Please design the foot of a robot column. The column is a square steel tube, 200 x 200 with 8 mm walls and outer corners of radius 12, and stands upright on the middle of your part, joined to it for good. Your part is then screwed down on a 15 mm steel deck, which has four M12 threads on a 250 square about the same centre. Cap screws go in from above, with heads 18 across, and need room for a key beside the tube.

The arm on top overturns the column with up to 840 N m, from any direction and changing with every move. The column must be able to shift slightly on its screws, to make up for errors in the frame. Indoor use, coated with the column. Yearly need: 300.

A square plate of S235, laser cut with all its holes, welds straight to the tube.

The screws lie off the tube's corners, 40 away, so 31 stays free beside each head for weld and key. Beyond the screws 27.5 remains, over two diameters, which makes the plate 305 square.

The worst pull comes over a corner, where one screw takes 840,000 / 354 = 2,370 N. Over its 40 lever that bends the plate's corner, 158 wide at the tube, by 2,370 x 40 / (158 x 20² / 6) = 9 MPa. Strength would allow less than 20 mm; the thickness is there for stiffness, and to stay flatter under the long weld round the tube.

The holes are 14.5, which gives an M12 screw 1.25 of play each way. But alone they would leave the 18 heads a rim only 1.75 wide to bear on, and 0.5 at one side when the column is shifted fully. A fully tightened M12 of class 8.8 pulls with about 40,000 N, which on those 89 mm² would be 450 MPa, far over the 235 at which the plate yields: the heads would sink in and the screws work loose. So each screw gets a hardened washer, 24 across and 2.5 thick. That brings the pressure down to 140 MPa and still leaves 28 free beside it. Screws 35 long then reach 12.5 into the deck, over one diameter. A 120 hole in the middle takes out 1.8 kg.

The part in CadQuery (millimetres):

```python
"""Column flange."""

import cadquery as cq

COLUMN_FLANGE = 305
COLUMN_BOLTS = 250
PLATE_20 = 20

w = COLUMN_FLANGE
h = COLUMN_FLANGE
t = PLATE_20
r = 15

# Hardened washers, 24 x 2.5, go under the screws' heads
result = (
    cq.Workplane("XY")
    .box(w, h, t, centered=(True, True, False))
    .edges("|Z")
    .fillet(r)
    .faces(">Z")
    .workplane(origin=(0, 0, t))
    .rarray(COLUMN_BOLTS, COLUMN_BOLTS, 2, 2)
    .hole(14.5)
    .faces(">Z")
    .workplane(origin=(0, 0, t))
    .hole(120)
)
```
